An access panel uses three of these small pivots, 150,000 a year, in damp rooms: two carry the levers of its latches and one the eyelet of the door's safety cable. Each is fixed in a 3 mm hole through 1.5 mm steel plate, and what turns on it is 1.5 mm thick with a 4.2 mm hole. A spring pulls the lever with up to 21 N, hooked about 7 mm off the plate so that it tips the lever, and the cable may jerk once, sideways on the pivot, with an estimated 360 N if the door falls.

A shoulder rivet answers this with one piece and no thread to work loose. At this volume it is cold-headed from C10C wire, soft enough to upset at assembly, and zinc plated.

The shoulder is 4 mm in diameter and 1.9 long. That leaves 0.4 mm of end play over a 1.5 mm plate, so staking can't clamp the moving piece. The 7 mm head laps the 4.2 mm hole by 1.4 mm all round and holds the lever down when the spring tips it.

The tail is made 2.9 mm thick to enter the hole freely. Staking swells it to fill the 3 mm hole and forms a 4.4 by 1 mm head behind the plate. That 3 mm section is the weakest. The cable pulls 0.95 mm from it, which gives 360 / 7.07 = 51 MPa in shear and 360 × 0.95 / 2.65 = 129 MPa in bending; this steel bears both.

The model, in CadQuery:

```python
"""Lever rivet."""

import cadquery as cq

T = 1.5
RIVET_D, TAIL_D, UPSET_D, UPSET_T = 3, 2.9, 4.4, 1                  # rivet tails, before and after upsetting
SHOULDER_D, HEAD_D, HEAD_T, CHAMFER = 4, 7, 1.2, 0.3                # pivots
END_PLAY = 0.4
TAIL_LENGTH = (UPSET_D**2 * UPSET_T + RIVET_D**2 * T) / TAIL_D**2
staked = True
steps = [(SHOULDER_D, T + END_PLAY), (HEAD_D, HEAD_T)]

tail = [(UPSET_D, UPSET_T), (RIVET_D, T)] if staked else [(TAIL_D, TAIL_LENGTH)]
z = -sum(length for _, length in tail)
part = cq.Workplane("XY")
for d, length in tail + steps:
    part = part.union(cq.Workplane("XY", origin=(0, 0, z)).circle(d / 2).extrude(length))
    z += length

result = part.faces(">Z").edges().chamfer(CHAMFER)
```
